Two of these clamp a transformer's lower yoke, front and rear, and carry the unit on its feet. That makes 1,200 a year.

Datum: middle of the face towards the core, level with the core's underside; y outwards, z up.
- M8 cross studs at x = ±186, z = 22, with nuts tightened towards the core.
- M5 studs in 7.5 mm insulating tubes at x = ±25, ±105, ±155, z = 22. On each, an 11 mm spacer presses the clamp towards the core. The stud's 11 mm washer and its nut lie between y = 24 and 31 and must stay 1 mm clear of the clamp.
- Three coil supports, 30 x 20 mm, stand at z = 40, centred on x = -130, 0, 130 and y = 16. Each presses with 750 N.
- Feet bolt to a face at y = 28 with M8 screws at x = ±133, z = 14. An M6 earthing screw goes through the same face at x = 0, z = 14.

Half of the unit's 102 kg hangs on each clamp. Indoor air.

The clamp needs a face against the core, a shelf for the coils and a face for the feet. One strip of 3 mm S235 gives all three when folded into a channel that opens downwards. Laser and press brake need no tooling of their own, and zinc protects it.

The shelf is 28 mm wide and rests on a wall at each side, so the 750 N loads do not bend a free edge. The web by the core runs from z = 12 to 40, the outer leg from 0 to 40.

The web has 8.5 mm holes for the tubes and 9 mm holes for the cross studs. Opposite the tubes the outer leg has 14 mm holes. The spacers go in through them, and the 11 mm washers keep 1.5 mm of air all round. At 414 mm long, the channel ends 21 mm beyond the cross studs, whose nuts go in through the open ends.

The model, in build123d:

```python
"""Lower clamp."""

from build123d import *

FRONT, REAR = SIDES = (-1, 1)
PITCH = 130
LIMB_X = (-PITCH, 0, PITCH)
CORE_Z = 4
CLAMP_T = 3
EDGE_BREAK = 0.25  # the clamps' cut edges are brushed before plating
LOWER_L, LOWER_W, LOWER_H = 414, 28, 40
LOWER_WEB_H = 28
STUD_X = 186
STUD_INSET = 18
STUD_H = LOWER_H - STUD_INSET
YOKE_STUD_OFFSET = 25
TOP_STUD_OFFSET = 12
YOKE_STUD_X, TOP_STUD_X = ([x + s * offset for x in LIMB_X for s in SIDES] for offset in (YOKE_STUD_OFFSET, TOP_STUD_OFFSET))
YOKE_HOLE = 8.5
SPACER_HOLE = 14  # keeps the insulated studs' washers and nuts off the clamp, and takes a socket
FOOT_X = 133
SCREW_Z = 18
CLEARANCE = {3: 3.4, 6: 6.6, 8: 9}
HALF = CLAMP_T / 2
LOWER_LINE = [(HALF, LOWER_H - LOWER_WEB_H), (HALF, LOWER_H - HALF), (LOWER_W - HALF, LOWER_H - HALF), (LOWER_W - HALF, 0)]


def folded(line, t, width, broken=0):
    with BuildPart() as strip:
        with BuildSketch(Plane.YZ):
            with BuildLine():
                FilletPolyline(*line, radius=1.5 * t)
            trace(line_width=t)
        extrude(amount=width / 2, both=True)
        if broken:
            rim = [*strip.faces().filter_by(Axis.X), *[strip.faces().sort_by_distance((0, *line[k]))[0] for k in (0, -1)]]
            chamfer({edge for face in rim for edge in face.edges()}, broken)
    return strip.part


broken = EDGE_BREAK

with BuildPart() as clamp:
    add(folded(LOWER_LINE, CLAMP_T, LOWER_L, broken))
    with Locations(Plane.XZ):
        with Locations([(x, STUD_H) for x in YOKE_STUD_X]):
            Hole(YOKE_HOLE / 2, CLAMP_T)
        with Locations([(x, STUD_H) for x in (-STUD_X, STUD_X)]):
            Hole(CLEARANCE[8] / 2, CLAMP_T)
    with BuildSketch(Plane.XZ.offset(-LOWER_W)):
        with Locations([(x, STUD_H) for x in YOKE_STUD_X]):
            Circle(SPACER_HOLE / 2)
        with Locations((0, SCREW_Z - CORE_Z)):
            Circle(CLEARANCE[6] / 2)
            with GridLocations(2 * FOOT_X, 0, 2, 1):
                Circle(CLEARANCE[8] / 2)
    extrude(amount=CLAMP_T, mode=Mode.SUBTRACT)

result = clamp.part
```
